We need a partition between the battery bay and the tank bay of a spraying drone. Both units are lifted in and out from above, and neither should stray into the other's bay.

Take the battery's front face as datum, with heights from the rails' middle. Two rails run fore and aft, 60 mm high, with inner faces 350 mm apart. Each has two M4 rivet nuts in its inner face, 18 mm ahead of the datum and 15 mm above and below the middle. Hoses cross in front of the partition, so its main wall must lie between 0 and 8 mm ahead of the datum. Next to the rails it may reach 35 mm ahead.

Guides hold the battery, so the partition carries only its own weight and light knocks. It gets wet with crop chemicals and should be as light as is sensible. 400 a year.

With no real load to carry, this can be thin sheet that bolts straight to the rails. I choose 2 mm 5052, which bends well and resists corrosion, laser-cut and anodised. At 400 a year that needs no tool of its own.

Two square bends make a shallow channel. The web stands 3 to 5 mm ahead of the battery's face, inside the 8 mm allowed. The 24 mm flanges turn forward along the rails and bring the 4.5 mm holes over the rivet nuts. The inside bend radius is 2 mm, equal to the sheet.

The divider folds to 349.5 ± 0.3 mm over its flanges. At 350 mm, exactly the gap between the rails, a folding error of a few tenths could jam it or bow its web. The screws draw the flanges out over the 0.1 to 0.4 mm left on each side. Pulled 0.4 mm at 14 mm from the web, they bow its middle forward by about 0.4 / 14 x 348 / 4 = 2.5 mm, to 7.5 mm ahead of the battery's face, which is still inside the 8 mm.

The divider is 54 mm high, so it stays 3 mm inside the rails' edges above and below. Four windows of 60 x 30 mm take out about 37 g, roughly a third of the sheet. They leave 12 mm strips above and below and 16 mm posts between, and their 10 mm corner radii avoid sharp notches.

CAD program (FreeCAD, mm):

```python
"""Bay divider. Stands between tank and battery.

x points forward from the web's rear face, which is 3 mm ahead of the battery's front face; y = 0 is midway between the rails, z = 0 their middle height.
DIVIDER_X and DIVIDER_SCREW_X are counted from the drone's middle instead; only their difference is used.
"""

import FreeCAD as App
import Part
from FreeCAD import Vector

RAIL_IN = 175
SIDES = (1, -1)

GUIDE_SCREWS = (-15, 15)
DIVIDER_X, DIVIDER_T, DIVIDER_H, DIVIDER_FLANGE, DIVIDER_SCREW_X, DIVIDER_RADIUS = -119, 2, 54, 24, -104, 2
DIVIDER_OUT = RAIL_IN - 0.25  # y of a flange's outer face; folds to 349.5 +- 0.3 over both, so that it drops between the rails
DIVIDER_WINDOWS = (-114, -38, 38, 114)  # y of their centres

t, r = DIVIDER_T, DIVIDER_RADIUS


def round_upright(box, x, radius):
    """Rounds the two edges of a box that run along z at x."""
    edges = [e for e in box.Edges if abs(e.CenterOfMass.x - x) < 0.01 and abs(e.CenterOfMass.z) < 0.01]
    return box.makeFillet(radius, edges)


# Folded sheet: a web with a flange at either end
outer = Part.makeBox(DIVIDER_FLANGE, 2 * DIVIDER_OUT, DIVIDER_H, Vector(0, -DIVIDER_OUT, -DIVIDER_H / 2))
inner = Part.makeBox(DIVIDER_FLANGE, 2 * (DIVIDER_OUT - t), DIVIDER_H + 2, Vector(t, t - DIVIDER_OUT, -DIVIDER_H / 2 - 1))
divider = round_upright(outer, 0, r + t).cut(round_upright(inner, t, r))

tools = []

# Windows in the web
for y in DIVIDER_WINDOWS:
    window = Part.makeBox(t + 2, 60, 30, Vector(-1, y - 30, -15))
    corners = [e for e in window.Edges if abs(e.CenterOfMass.x - t / 2) < 0.01]
    tools.append(window.makeFillet(10, corners))

# Screw holes in the flanges
for s in SIDES:
    for z in GUIDE_SCREWS:
        start = Vector(DIVIDER_SCREW_X - DIVIDER_X, s * (DIVIDER_OUT + 0.5), z)
        tools.append(Part.makeCylinder(4.5 / 2, t + 1, start, Vector(0, -s, 0)))

result = divider.cut(tools)
Part.show(result)
```
